Please design the cover over the electronics of a robot arm's shoulder joint. It closes a flat deck on a casting and should carry on the casting's rounded shape.

Datum: the joint axis, square to the deck; x points away from the neck. The deck's half width is 53 mm at x = 0, 49 at x = -32 and about 35 at x = -60. It ends at a step at x = -64, about 9 mm high. Three M3 threads, 7 mm deep, lie on an 80.4 mm circle, the first on +x. A 70 mm round board stands 6.8 mm above the deck, with wires up to 7.3 mm above that. The wires pass a 15 mm window at x = -50.

A foam gasket, 2.5 wide and 2 thick, seals it. Its inner line is 44.7 mm in radius round the axis and tapers to 9.9 mm round the window. Splashes and dust must stay out. There is no load beyond handling. We need 150 a year.

The surface curves both ways and only 150 are needed a year, so I print it in PA12; a mould would have to be paid for by very few parts.

The crown rises 23 mm above the deck. With a 2.5 mm wall that leaves 20.5 mm inside, against 14.1 mm for board and wires, so about 6 mm stays free in the middle. Toward the neck the dome stays high, with 18.5 mm inside at x = -32. To the sides and away from the neck it comes down: 30 mm from the axis it is 15.2 mm high inside, which leaves about 1 mm over the wires, and at the board's edge it is only 13 mm, so the highest wires don't fit there. On those sides they must therefore be tied down within 32 mm of the axis. The straight end stops 0.3 mm before the casting's step, which allows for paint and print spread.

The gasket lies in a groove 1.35 mm deep, so its 2 mm are squeezed by a third when the cover meets the deck. A 1 mm lip holds it on the inside. The groove follows the pear shape round screws and window. The screws stand inside that line, so their heads and boss faces must keep water out too, which a splash test has to show. Each 8.8 mm boss has 3 mm of plastic under the head. The heads sit deep in 6.2 mm bores, below the curved surface.

CAD program (CadQuery, mm):

```python
"""Shoulder cover. The joint axis is y; the deck lies at y = -55, and the cover rises from it toward -y."""

import math
import cadquery as cq

SHOULDER_HEIGHT = 330
CLEAR = 3.4
CAP_HEAD = 5.5  # ISO 4762
COLUMN_D = 116
J1_SEAM = 234
COVER_WALL, COVER_GAP, COVER_SEAT, COVER_BOSS = 2.5, 0.3, 3, 8.8
WINDOW_D = 15
GASKET_W = 2.5
GASKET_GROOVE = 1.35
GASKET_PLAY = 0.1
GASKET_LIP = 1

DECK = -55  # the cover's seat
COVER_END = -64
COVER_PCD = 80.4
WINDOW = -50  # where the wires pass the deck


def round_row(x, d):
    return (x, -d / 2, 0, d / 2, d / 2, 2)


SKIN = (round_row(J1_SEAM - SHOULDER_HEIGHT, COLUMN_D), round_row(-80, COLUMN_D), (-60, -66, -3, 55, 58, 2.4), (-32, -76, -8, 42, 58, 3.4), (0, -78, -10, 32, 59, 4))


def section(x, y0, widest, y1, half, fullness):
    """The outline across x. It leans in from z = 0 by the pattern's draft."""
    turns = [k * math.pi / 400 for k in range(401)]
    fine = [cq.Vector(x, widest + ((y1 if math.cos(t) > 0 else y0) - widest) * abs(math.cos(t)) ** (2 / fullness), half * math.sin(t)) for t in turns]
    run = [0]
    for a, b in zip(fine, fine[1:]):
        run.append(run[-1] + (b - a).Length)
    step = run[-1] / 14
    points = [fine[0]]
    for k in range(1, 14):
        s = run[-1] * k / 14
        i = sum(r <= s for r in run) - 1
        points.append(fine[i] + (fine[i + 1] - fine[i]) * ((s - run[i]) / (run[i + 1] - run[i])))
    points.append(fine[-1])
    lean = math.tan(math.radians(1.5))
    return cq.Wire.assembleEdges([
        cq.Edge.makeSpline(
            [cq.Vector(x, p.y, side * round(p.z, 9)) for p in points],
            tangents=[cq.Vector(0, -lean, way * side) * step for way in (1, -1)],
            parameters=[float(k) for k in range(15)],
            scale=False,
        )
        for side in (1, -1)
    ])


def even(rows, count):
    """Rows at even steps, closer at the round end, on curves that pass through the given ones and never overshoot them."""
    steps = [math.hypot(b[0] - a[0], max(abs(v - u) for u, v in zip(a[1:5], b[1:5]))) for a, b in zip(rows, rows[1:])]
    rates = [[(v - u) / h for u, v in zip(a, b)] for a, b, h in zip(rows, rows[1:], steps)]
    slopes = [rates[0], *([2 * p * q / (p + q) if p * q > 0 else 0 for p, q in zip(a, b)] for a, b in zip(rates, rates[1:])), rates[-1]]
    for i in (0, 0.25, 0.6, 1, 1.5, *range(2, count)):
        s, k = i * sum(steps) / (count - 1), 0
        while k < len(steps) - 1 and s > steps[k]:
            s, k = s - steps[k], k + 1
        t, h = s / steps[k], steps[k]
        yield [(1 + 2 * t) * (1 - t) ** 2 * a + t * (1 - t) ** 2 * h * p + t * t * (3 - 2 * t) * b + t * t * (t - 1) * h * q
               for a, b, p, q in zip(rows[k], rows[k + 1], slopes[k], slopes[k + 1])]


def lofted(rows):
    """A smooth solid through the rows; an ear closes it round the pitch axis."""
    _, y0, widest, y1, r, n = rows[-1]
    rows += tuple((r * math.sqrt(1 - f * f), widest + (y0 - widest) * f ** (2 / n), widest, widest + (y1 - widest) * f ** (2 / n), r * f, n)
                  for f in (0.99, 0.97, 0.93, 0.87, 0.8, 0.7, 0.6, 0.5, 0.4, 0.3, 0.2, 0.1))
    return cq.Workplane(obj=cq.Solid.makeLoft([section(*row) for row in even(rows, 26)]))


def on_deck(grown, height):
    """A pear round the screws' bosses and the wires' window."""
    big, small = (COVER_PCD + COVER_BOSS) / 2 + GASKET_PLAY + grown, WINDOW_D / 2 + 2.4 + grown
    flank = math.asin((big - small) / -WINDOW)
    sin, cos = math.sin(flank), math.cos(flank)
    return (
        cq.Workplane("XZ", origin=(0, DECK + 1, 0))
        .moveTo(WINDOW - small * sin, -small * cos)
        .threePointArc((WINDOW - small, 0), (WINDOW - small * sin, small * cos))
        .lineTo(-big * sin, big * cos)
        .threePointArc((big, 0), (-big * sin, -big * cos))
        .close()
        .extrude(height + 1)
    )


def make_cover():
    bosses = (
        cq.Workplane("XZ", origin=(0, DECK, 0))
        .polarArray(COVER_PCD / 2, 0, 360, 3)
        .circle(COVER_BOSS / 2)
        .extrude(30, both=True)
    )
    room = (
        lofted(tuple((x, y0 + COVER_WALL, widest, y1, half - COVER_WALL, n) for x, y0, widest, y1, half, n in SKIN))
        .intersect(on_deck(-GASKET_PLAY - GASKET_LIP, 30))
        .cut(bosses)
    )
    over_deck = cq.Workplane().box(200, 60, 200, centered=False).translate((COVER_END + COVER_GAP, DECK - 60, -100))
    gasket_groove = on_deck(GASKET_W + GASKET_PLAY, GASKET_GROOVE).cut(on_deck(-GASKET_PLAY, GASKET_GROOVE))
    tall = 30
    return (
        lofted(SKIN)
        .intersect(over_deck)
        .cut(room)
        .cut(gasket_groove)
        .copyWorkplane(cq.Workplane("XZ", origin=(0, DECK - tall, 0)))
        .polarArray(COVER_PCD / 2, 0, 360, 3)
        .cboreHole(CLEAR, CAP_HEAD + 0.7, tall - COVER_SEAT)
    )


result = make_cover()
```
